One shaft tilts both cameras of a robot's head, and their cables run inside it. Positions are along the shaft from the head's middle.

- Side plates: inner faces at ±48. Each holds a bearing 17 × 26 × 5, flush with that face, and a seal 17 × 23 × 3 outside it.
- Camera couplings: bore 17, from 59 to 76 on both sides, each with an M5 set screw at 64.
- Worm wheel: bore 20, from 28 to 46 on one side only, with an M5 set screw at 41.
- Two 2.5 mm cables with plugs 9 × 4 enter from the head on the other side and leave at the ends, one each.
- Each camera weighs 1.7 kg, centred at 105, and may carry 0.5 kg more. Allow 3 g.
- 4 N·m peak at the wheel.
- 60 a year.

The plugs decide the bore: 9 × 4 mm is 9.85 across its corners, so 11 mm passes them. I turn the shaft from thick-walled C45 tube, 152 mm long, which saves deep drilling.

Between the side plates it is 20 mm thick, for the wheel. Outside it is 17 mm, and the two shoulders at ±48 bear on the inner rings and locate the shaft both ways. All seats are ground in one setting between centres, so the bearings, seals and couplings run in line.

A loaded camera at 3 g weighs 65 N and acts 54.5 mm outside its bearing: 3.5 N·m. The 17 mm section with its 11 mm bore has a modulus of 398 mm³, so it sees 9 MPa; the slotted part sees about the same in bending. There the slot also opens the tube, so the wheel's 4 N·m, if the far camera takes it all, adds about 15 MPa of shear. Together that is about 27 MPa, and C45 yields above 300 MPa.

The cables enter by a milled slot, 22 × 8 mm, between 24 and 46 on the side without the wheel. It lets a plug in lengthwise. As the shaft tilts, the cables would chafe on sharp edges, so the slot's are rounded to 1 mm outside and 0.5 mm in the bore. Three flats, 0.5 mm deep, take the set screws, and they face the same way as the slot.

The model, in build123d:

```python
"""Tilt shaft."""

import math
from build123d import *

LEAD_IN = 0.5
FLAT = 0.5
HEAD_W = 116
CHEEK_T = 10
CHEEK_IN = HEAD_W / 2 - CHEEK_T
TILT_BEARING = (17, 26, 5)
SHAFT_D, SHAFT_BORE, SHAFT_SLOT = 20, 11, (-35, 22, 8)
WHEEL_W = 8
WHEEL_HUB = (30, 10)
WORM_RISE = 16
CASE_W = 72
CASE_Y = 105
CASE_PAD = (7, 64)
COUPLING_T = 10
C = -LEAD_IN
SHAFT_END = CASE_Y - CASE_W / 2 + CASE_PAD[0]
TILT_SHAFT_SECTION = [
    (SHAFT_BORE / 2, -SHAFT_END, C), (TILT_BEARING[0] / 2, -SHAFT_END, C), (TILT_BEARING[0] / 2, -CHEEK_IN), (SHAFT_D / 2 - 0.01, -CHEEK_IN, C),
    (SHAFT_D / 2 - 0.01, CHEEK_IN, C), (TILT_BEARING[0] / 2, CHEEK_IN), (TILT_BEARING[0] / 2, SHAFT_END, C), (SHAFT_BORE / 2, SHAFT_END, C)]
HANG = (Align.CENTER, Align.CENTER, Align.MAX)
CUT = Mode.SUBTRACT
X, Y, Z = Vector(1, 0, 0), Vector(0, 1, 0), Vector(0, 0, 1)


def corners(points):
    """For each corner of a closed outline: where it begins, its arc's middle if it is rounded, and where it ends."""
    out = []
    for before, (x, y, *size), after in zip(points[-1:] + points[:-1], points, points[1:] + points[:1]):
        p = Vector(x, y)
        if not size or not size[0]:
            out.append((p, None, p))
            continue
        a, b = (Vector(*before[:2]) - p).normalized(), (Vector(*after[:2]) - p).normalized()
        half, r = math.radians(a.get_angle(b)) / 2, size[0]
        back = r / math.tan(half) if r > 0 else -r
        out.append((p + a * back, p + (a + b).normalized() * (r / math.sin(half) - r) if r > 0 else None, p + b * back))
    return out


def outline(points, plane=Plane.XY):
    """A sketch through points (x, y); a third number rounds that corner or, if negative, chamfers it."""
    turns = corners(list(points))
    with BuildSketch(plane) as sketch:
        with BuildLine():
            for (a, middle, b), (onward, _, _) in zip(turns, turns[1:] + turns[:1]):
                if middle is not None:
                    ThreePointArc(a, middle, b)
                elif (a - b).length > 1e-6:
                    Line(a, b)
                if (b - onward).length > 1e-6:
                    Line(b, onward)
        make_face()
    return sketch.sketch


def half_section(points):
    return outline(points, Plane.XZ)


def face_at(point, normal=Z, x=None):
    """A place whose z points out of a face."""
    normal = Vector(normal)
    return Location(Plane(point, x_dir=x or (X if abs(normal.X) < 1e-6 else Y), z_dir=normal))


TILT_WORM_Y = CHEEK_IN - WORM_RISE
TILT_FLATS = [(TILT_WORM_Y + WHEEL_W / 2 + WHEEL_HUB[1] / 2, SHAFT_D), *[(s * (CASE_Y - CASE_W / 2 - COUPLING_T / 2), TILT_BEARING[0]) for s in (-1, 1)]]
FLAT_W = 7
SLOT_ROUND = (1, 0.5)  # on the slot's edges, outside and in the bore

middle, length, width = SHAFT_SLOT
with BuildPart() as shaft:
    revolve(half_section(TILT_SHAFT_SECTION), Axis.Z)
    for z, d in TILT_FLATS:
        with Locations(face_at((0, d / 2, z), Y)):
            Box(d, FLAT_W, FLAT, align=HANG, mode=CUT)
    with BuildSketch(Plane.XZ):  # the cameras' cables come in here
        with Locations((0, middle)):
            SlotOverall(length, width, rotation=90)
    extrude(amount=-SHAFT_D, mode=CUT)
    for d, r in zip((SHAFT_D, SHAFT_BORE), SLOT_ROUND):  # the cables bend over these edges
        near = [(edge, edge @ 0.5) for edge in shaft.edges()]
        fillet([edge for edge, p in near if abs(p.Z - middle) < length / 2 + 0.1 and abs(math.hypot(p.X, p.Y) - d / 2) < 0.1], r)

result = shaft.part
```
